- Job: clamp a steel hip hub into its metal housing, and keep a thin printed cover on the housing's outside.
- Datum: the housing's outer face, measured outward along the hub's axis.
- The hub fills a 14 mm hole in that face. It ends 0.5 mm below the face and has an M6 thread 13 mm deep.
- The cover has an 18.3 mm hole. Round it is a recess 22.6 mm in diameter, with its floor at 8 mm; the cover's outer face is at 10 mm. The cover is a 1.2 mm shell here, and the recess's floor is a lip 2.2 mm thick that hangs 5.8 mm clear of the housing.
- The clamping force, about 5 kN, must not pass through the cover.
- Nothing may stand more than 2 mm proud of the cover, since clothes and arms brush past.
- Sweat and daily handling.
- 60 a year.

The clamping force has to go from a screw head to the housing and miss the plastic. So this is a stepped plug, turned from 7075 and anodised. Its 18 mm stem is 8 mm long and stands on the housing round the hub. The 22 mm rim then just reaches the recess's floor, and keeps the cover on without squeezing it. A floor printed 0.2 mm high is pressed down by that much, but with nothing under it the thin shell gives way to a small part of the 5 kN, and the stem still takes the rest.

A 14 mm hollow, 5 mm deep, lightens the stem. The remaining ring has about 78 mm² of bearing face after its edge break, so 5 kN gives 64 MPa.

An M6 × 20 countersunk screw sits flush in the top and reaches 8.5 mm into the hub's thread. About 2.6 mm of metal remain between countersink and hollow. The rim is 3 mm thick, stands 1 mm proud of the cover and has a broken edge.

CAD program (CadQuery, mm):

```python
"""Hip cap. Its stem bears on the housing, so that the hub's screw clamps only metal; its rim keeps the cover on.

z runs outward along the hub's axis. The housing's outer face is at z = 33 (CHEEK_IN), the cover's at z = 43 (CHEEK_OUT).
"""

import cadquery as cq

EDGE = 0.4
CLEAR = {3: 3.4, 4: 4.5, 5: 5.5, 6: 6.6}
SUNK_D = 13.44
CHEEK_IN, CHEEK_OUT = 33, 43
HUB_D = 14
CAP_D, CAP_T, CAP_SEAT, CAP_STEM, CAP_HOLLOW = 22, 3, CHEEK_OUT - 2, 18, 5

cap = (
    cq.Workplane("XY", origin=(0, 0, CHEEK_IN))
    .circle(CAP_STEM / 2)
    .extrude(CAP_SEAT - CHEEK_IN)
    .faces(">Z")
    .workplane()
    .circle(CAP_D / 2)
    .extrude(CAP_T)
    .faces("<Z")
    .edges()
    .chamfer(EDGE)
    .faces(">Z")
    .edges()
    .chamfer(0.8)
)
cap = cap.faces(">Z").workplane().cskHole(CLEAR[6], SUNK_D, 90)
cap = cap.faces("<Z").workplane().hole(HUB_D, CAP_HOLLOW)

result = cap
```
